The rear half of a steering drive's body carries all its thrust, 4,700 N push or pull, into a 12 mm cross pin. Datum: joint face on the screw axis, y up.

The plate in front is 112 mm wide, y −58 to 128, crowns R180, corners R10. It brings M6 screws at (±41, −36) and (±41, 108), M5 studs at (±33, 45), and 4 mm dowels at (−43, −27) and (43, 99).

A magnet 76 mm across and 15.4 long must face forward 55.1 behind the joint, with M4 holes at (±7.5, ±13). Parts 81 across turn before it; a belt stage reaches y 82 and 25 deep.

The pin lies along x, 93 behind the joint, through a 32 mm block, in two flanged bushes 14 across and 12 long. Leads leave at (0, 48) by a 12 mm grommet and at (−17.5, 42) by an M12 gland. Salt air; 2,000 yearly.

Milled from solid, this shape would start as a 6 kg block. At 2,000 a year a gravity die pays, in A356 heat treated to T6 and powder coated against the salt.

The magnet's back lies 55.1 + 15.4 = 70.5 mm deep. A 75 mm housing with a 6 mm floor takes it in a seat 1.5 mm deep, which centres it. Above the belt stage nothing needs the full depth, so the top slopes away from 12 mm behind the joint.

Two lugs straddle the block with a 32.4 mm gap. Each carries 2,350 N. Beside the 14 mm bore, 16 mm of metal is left, 12.8 mm thick: 2,350 / (16 × 12.8) = 11 MPa.

Walls are 4.5 mm. The outside has 5° of draft, bosses and lugs 2°, and inside corners at least R1.6. The joint face gets 1.5 mm of stock. That face, the magnet's seat, the lugs' faces and all holes are machined.

CAD program (CadQuery, mm):

```python
"""Rear housing."""

import math
import cadquery as cq

BODY_W, BODY_TOP, BODY_BELLY = 112, 128, 58
CROWN_R = 180
CORNER_R = 10
PLATE_T = 6
CASE_SCREWS = [(x, y) for x in (-41, 41) for y in (-36, 108)]
DOWELS = [(-43, -27), (43, 99)]
DOWEL_D, DOWEL_L = 4, 12
PILLARS = [(-33, 45), (33, 45)]
CLEAR = {3: 3.4, 4: 4.5, 5: 5.5, 6: 6.6, 10: 11}  # clearance holes, ISO 273 medium
PITCH = {3: 0.5, 4: 0.7, 5: 0.8, 6: 1, 12: 1.75}
LEAD_IN = 0.5  # chamfer at the mouth of a bore that takes a fit
HOUSING_L, HOUSING_WALL, HOUSING_FLOOR, HOUSING_EDGE_R = 75, 4.5, 6, 5
HOUSING_DRAFT, SLOPE_START, SLOPE_ANGLE, SLOPE_CROWN_R = 5, 12, 47, 200
RIM_STOCK, CAST_DRAFT, CAST_FILLET_R = 1.5, 2, 1.6
CASE_BOSS_R, CASE_TAP = 7, 14.5
POST_D, POST_TAP = 10, 12
PIVOT, LUG_R, LUG_ROOT, LUG_GAP, LUG_OUT = 93, 15, 44, 32.4, 30  # lugs for the 12 mm cross pin
PIN_BUSH_D = 14
BUSH_FLANGE_T = 1
LUG_SEAT, LUG_SPOT_D, FORK_LEAD_IN = LUG_OUT - BUSH_FLANGE_T, 22, 1  # the flanges of the pin's bushes stop on spot faces
OUTLET_Y, OUTLET_D = 48, 12  # for the motor's leads
GLAND = (-17.5, 42)
GLAND_D = 12
POT_D = 76
POT_SEAT = 1.5
POT_COVE = (POT_D + 1.2, 0.7, 1)  # lead-in of the magnet's seat: diameter, depth, radius
POT_SCREWS = [(x, y) for x in (-7.5, 7.5) for y in (-13, 13)]


def tan(degrees):
    return math.tan(math.radians(degrees))


def tapped_holes(points, size, length):
    """Blind holes for a coarse thread, drilled two and a half pitches deeper."""
    r, depth = (size - PITCH[size]) / 2, length + 2.5 * PITCH[size]
    hole = (
        cq.Workplane("XZ")
        .polyline([(0, -depth - r / tan(70)), (r, -depth), (r, -length), (size / 2, -length), (size / 2, 0), (0, 0)])
        .close()
        .revolve(360, (0, 0), (0, 1))
        .val()
    )
    return cq.Workplane("XY").pushPoints(points).eachpoint(lambda loc: hole.moved(loc))


def body_section(inset=0):
    """Parallel sides between two crowns, with sharp corners; it faces down from the top of the machining stock."""
    half, top, belly = BODY_W / 2 - inset, BODY_TOP - inset, inset - BODY_BELLY
    sag = CROWN_R - inset - math.sqrt((CROWN_R - inset) ** 2 - half ** 2)
    return (
        cq.Workplane(cq.Plane((0, 0, RIM_STOCK), (-1, 0, 0), (0, 0, -1)))
        .moveTo(half, top - sag)
        .threePointArc((0, top), (-half, top - sag))
        .lineTo(-half, belly + sag)
        .threePointArc((0, belly), (half, belly + sag))
        .close()
    )


def sharp(part, edge):
    """Whether the faces at an edge meet at an angle, in an inside corner."""
    middle = edge.positionAt(0.5)
    normals = [f.normalAt(middle) for f in edge.ancestors(part, "Face").Faces()]
    a, b = normals[0], normals[-1]
    return math.degrees(a.getAngle(b)) > 10 and part.isInside(middle + (a - b).normalized() * 0.2)


def housing_form(inset, depth):
    """The housing's skin, or with an inset the room in it, from the top of the rim's machining stock."""
    slope = (
        cq.Workplane("XY")
        .circle(SLOPE_CROWN_R - inset)
        .extrude(2 * BODY_TOP, both=True)
        .translate((0, -SLOPE_CROWN_R, 0))
        .rotate((0, 0, 0), (1, 0, 0), -SLOPE_ANGLE)
        .translate((0, BODY_TOP - SLOPE_START * tan(HOUSING_DRAFT), -SLOPE_START))
    )
    return (
        body_section(inset - RIM_STOCK * tan(HOUSING_DRAFT))
        .extrude(depth + RIM_STOCK, taper=HOUSING_DRAFT)
        .edges()
        .filter(lambda e: e.BoundingBox().zlen > 1)
        .fillet(CORNER_R - inset)
        .intersect(slope)
        .faces("<Z or %CYLINDER")  # the back and the slope
        .edges()
        .fillet(max(HOUSING_EDGE_R - inset, 3))
    )


def housing_casting():
    reach = HOUSING_L + RIM_STOCK
    spread = reach * tan(CAST_DRAFT)
    room = housing_form(HOUSING_WALL, HOUSING_L - HOUSING_FLOOR)
    for x, y in CASE_SCREWS:  # corner bosses, long enough for a dowel beside the screw
        along = 2 * CASE_BOSS_R + 30 + (8 if any(math.dist((x, y), d) < 12 for d in DOWELS) else 0)
        outline = (
            cq.Sketch()
            .rect(2 * CASE_BOSS_R + 30 + 2 * spread, along + 2 * spread)
            .vertices()
            .fillet(CASE_BOSS_R - 1 + spread)
        )
        center = (x + math.copysign(15, x), y + math.copysign(30 + CASE_BOSS_R - along / 2, y), -HOUSING_L)
        room = room.cut(cq.Workplane("XY", origin=center).placeSketch(outline).extrude(reach, taper=CAST_DRAFT))
    for x, y in PILLARS:  # posts for the M5 studs
        room = room.cut(
            cq.Workplane("XY", origin=(x, y, -HOUSING_L)).circle(POST_D / 2 + spread).extrude(reach, taper=CAST_DRAFT)
        )

    lug_l, lug_in, lug_out = PIVOT + LUG_R - HOUSING_L, LUG_GAP / 2 - 2.3, LUG_OUT + 1.2
    nose_y = LUG_R * math.cos(math.radians(20))
    nose_z = -PIVOT - LUG_R * math.sin(math.radians(20))
    lean = (lug_l + 2) * tan(CAST_DRAFT)
    drafted = (
        cq.Workplane("XZ")
        .polyline([
            (lug_in, 1 - HOUSING_L),
            (lug_out, 1 - HOUSING_L),
            (lug_out - lean, -1 - HOUSING_L - lug_l),
            (lug_in + lean, -1 - HOUSING_L - lug_l),
        ])
        .close()
        .extrude(LUG_ROOT, both=True)
    )
    lug = (
        cq.Workplane("YZ")
        .moveTo(-nose_y, nose_z)
        .threePointArc((0, -PIVOT - LUG_R), (nose_y, nose_z))
        .lineTo(LUG_ROOT / 2, -HOUSING_L)
        .lineTo(LUG_ROOT / 2, 1 - HOUSING_L)
        .lineTo(-LUG_ROOT / 2, 1 - HOUSING_L)
        .lineTo(-LUG_ROOT / 2, -HOUSING_L)
        .close()
        .extrude(BODY_W / 2)
        .intersect(drafted)
    )
    casting = housing_form(0, HOUSING_L).cut(room).union(lug).union(lug.mirror("YZ"))
    part = casting.val()
    return casting.edges().filter(lambda e: sharp(part, e)).fillet(CAST_FILLET_R)


LUG_TIP = PIVOT + LUG_R

floor = HOUSING_FLOOR - HOUSING_L
housing = (
    housing_casting()
    .cut(cq.Workplane("XY").box(4 * BODY_W, 4 * BODY_TOP, 2 * RIM_STOCK, centered=(True, True, False)))  # joint face
    .cut(tapped_holes(CASE_SCREWS, 6, CASE_TAP))
    .cut(tapped_holes(PILLARS, 5, POST_TAP))
    .copyWorkplane(cq.Workplane("XY"))
    .pushPoints(DOWELS)
    .cskHole(DOWEL_D + 0.05, DOWEL_D + 2 * LEAD_IN, 90, DOWEL_L - PLATE_T + 2)
)

# seat of the magnet, and its lead-in
housing = housing.cut(cq.Workplane("XY", origin=(0, 0, floor - POT_SEAT)).circle(POT_D / 2).extrude(2 * POT_SEAT))
d, depth, r = POT_COVE
housing = housing.cut(
    cq.Workplane("XZ")
    .moveTo(0, floor - depth)
    .lineTo(d / 2 - r, floor - depth)
    .tangentArcPoint((d / 2, floor - depth + r), relative=False)
    .lineTo(d / 2, floor + 2 * POT_SEAT)
    .lineTo(0, floor + 2 * POT_SEAT)
    .close()
    .revolve(360, (0, 0), (0, 1))
)
housing = (
    housing.copyWorkplane(cq.Workplane(cq.Plane((0, 0, -HOUSING_L), (1, 0, 0), (0, 0, -1))))
    .pushPoints(POT_SCREWS)
    .cskHole(CLEAR[4], 9, 90, HOUSING_FLOOR)
)

for (x, y), d in (((0, OUTLET_Y), OUTLET_D), (GLAND, GLAND_D)):
    housing = housing.cut(
        cq.Workplane("XY", origin=(x, y, floor)).circle(d / 2).extrude(2 * HOUSING_FLOOR, both=True)
    )

# inner faces of the lugs, flared at their tips
right = [
    (LUG_GAP / 2, -HOUSING_L - 1),
    (LUG_GAP / 2, FORK_LEAD_IN - LUG_TIP),
    (LUG_GAP / 2 + 2 * FORK_LEAD_IN, -FORK_LEAD_IN - LUG_TIP),
]
housing = housing.cut(
    cq.Workplane("XZ")
    .polyline(right[::-1] + [(-x, z) for x, z in right])
    .close()
    .extrude(LUG_ROOT, both=True)
)

for side in (-1, 1):
    seat = cq.Plane((side * LUG_SEAT, 0, -PIVOT), (0, 1, 0), (side, 0, 0))
    housing = (
        housing.cut(cq.Workplane(seat).circle(LUG_SPOT_D / 2).extrude(LUG_R))
        .copyWorkplane(cq.Workplane(seat))
        .pushPoints([(0, 0)])
        .cskHole(PIN_BUSH_D, PIN_BUSH_D + 2 * LEAD_IN, 90, LUG_SEAT)
    )

result = housing
```
